- Swings a prosthetic shin forward, against a brake drag of 2.4 N·m.
- Inner end: a fixed arbor of Ø14 on the knee axis, with a 2 mm slot across its middle whose exit is rounded to R2.6.
- Outer end: a lever that turns 120° about the same axis. It has a 2 mm slot, curved at a mean radius of 27.2 mm, and the slot's inner jaw ends in a round nose of R2. The lever's inside is at radius 24. With the leg straight, the slot's mouth stands 127° round from the rounded exit of the arbor's slot, in the sense in which the lever turns as the knee bends; the middle of the jaw's nose is 41° further on.
- Torque: at least 3 N·m with the leg straight, no more than 7 N·m at 120°.
- Space: 9.6 mm along the axis; radius 28 away from the lever.
- Millions of swings, in a housing that damp can reach.
- Number: 1,500 a year.

A flat spiral fills a shallow round space. I take spring steel strip, 9 x 1.9 mm, wound soft, then hardened, peened for fatigue, blackened and greased. The grease keeps the damp off; blackening alone would soon let it rust.

About 6¾ turns give some 755 mm of working length. The rate is 206 GPa × 5.14 mm⁴ / 755 mm = 1.4 N·m per radian. Wound up by 130° at assembly, it gives 3.2 N·m straight, and 6.1 N·m after a further 120°. The plain bending stress is then 6 × 6,100 / (9 × 1.9²) = 1,130 MPa. The tang's tight bend is worse, so its fatigue life must be tested. Shot hardly reaches the faces between the turns, so the test must take in the coils too.

With the knee bent 52°, turns lie 2.4 mm apart, which leaves 0.5 mm between them; in the free shape they lie wider. The inner end is a straight tang for the slot. The outer end rises to the lever's slot, follows its curve and hooks round the jaw, so both ends are built in and neither pivots.

The model shows the free shape, to which the spring is made. In place with the knee bent 52°, it is wound up by 130° + 52° = 182°. Made to the shape it has there, it would push a straight leg the wrong way with 1.3 N·m. The free shape therefore has the same length with 182° less turn, some 6¾ turns instead of 7¼. Each millimetre between the two slots bends 0.24° less, and the outermost turn's mean radius grows from 24.8 to 27.7 mm.

The model, in CadQuery:

```python
"""Extension spring in its free shape, to which it is made; in place with the knee bent 52 degrees, it is wound up by 182.
Z is the knee axis, and the arbor's slot runs along X."""

import math
import cadquery as cq

SHIN_TILT = 39
THIGH_TILT = 13
FLEXION = SHIN_TILT + THIGH_TILT
TONGUE_ANGLE = 30
SPRING_T, SPRING_W, SPRING_BEND, SPRING_STEP, SPRING_HALF_TURNS = 1.9, 9, 3.6, 1.2, 14
SPRING_TANG = (-6, 2.5)
SPRING_RISE = (8.2, 12)
HOOK_BEND = 3
LEVER_HALF = 23
HOOK_ANGLE = 18
ARBOR_TURN = 240
SPRING_PRELOAD = 130  # degrees, with the leg straight


def polar(r, angle):
    return (r * math.cos(math.radians(angle)), r * math.sin(math.radians(angle)))


def strip(start, heading, moves, thickness):
    """The side view of a bent strip from its centre line: a move is a straight length, or (degrees, radius)."""
    at, runs = cq.Vector(*start), []
    for move in moves:
        if isinstance(move, tuple):
            angle, radius = move[0], math.copysign(move[1], move[0])
            centre = at + cq.Vector(*polar(radius, heading + 90))
            stops = [(centre + cq.Vector(*polar(radius, h - 90)), h) for h in (heading, heading + angle / 2, heading + angle)]
        else:
            stops = [(at, heading), (at + cq.Vector(*polar(move, heading)), heading)]
        runs.append(stops)
        at, heading = stops[-1]

    def across(stop, side):
        p, h = stop
        return (p + cq.Vector(*polar(side * thickness / 2, h + 90))).toTuple()[:2]

    # out along one side, and back along the other
    outline = cq.Workplane("XY").moveTo(*across(runs[0][0], 1))
    back = [stops[::-1] for stops in reversed(runs)]
    for side, path in ((1, runs), (-1, back)):
        if side == -1:
            outline = outline.lineTo(*across(path[0][0], side))
        for stops in path:
            points = [across(stop, side) for stop in stops[1:]]
            outline = outline.threePointArc(*points) if len(points) == 2 else outline.lineTo(*points[0])
    return outline.close()


def length(move):
    return math.radians(move[0]) * move[1] if isinstance(move, tuple) else move


def eased(move, ease):
    """A move just as long, which bends ease degrees less in each millimetre."""
    angle = (move[0] if isinstance(move, tuple) else 0) - ease * length(move)
    return (angle, length(move) / abs(math.radians(angle)))


TANG_ANGLE = math.degrees(math.atan2(SPRING_BEND, SPRING_TANG[1]))
SPRING_RADII = [math.hypot(SPRING_TANG[1], SPRING_BEND) + SPRING_BEND + k * SPRING_STEP for k in range(SPRING_HALF_TURNS + 1)]
RISE_ANGLE = math.degrees(math.atan2(SPRING_RISE[0], SPRING_RADII[-1] - SPRING_RISE[1]))
JAW_R = math.hypot(SPRING_RISE[0], SPRING_RADII[-1] - SPRING_RISE[1]) + SPRING_RISE[1]
LAST_TURN = (TONGUE_ANGLE + FLEXION - LEVER_HALF - RISE_ANGLE - TANG_ANGLE - ARBOR_TURN) % 180
SPRING_COILS = [*[(180, r) for r in SPRING_RADII[:-1]], (LAST_TURN, SPRING_RADII[-1])]
SPRING_MOVES = [SPRING_TANG[1] - SPRING_TANG[0], (90 + TANG_ANGLE, SPRING_BEND), *SPRING_COILS, SPRING_RISE[0], (RISE_ANGLE, SPRING_RISE[1]),
                (LEVER_HALF + HOOK_ANGLE, JAW_R), (90, HOOK_BEND)]

# Those moves give the shape in place, with the knee bent. Free, the strip between the two slots is as long, but evenly less bent.
TANG, *WORKING, JAW, HOOK = SPRING_MOVES
EASE = (SPRING_PRELOAD + FLEXION) / sum(length(move) for move in WORKING)
FREE_MOVES = [TANG, *[eased(move, EASE) for move in WORKING], JAW, HOOK]

result = strip((SPRING_TANG[0], 0), 0, FREE_MOVES, SPRING_T).extrude(SPRING_W)
```
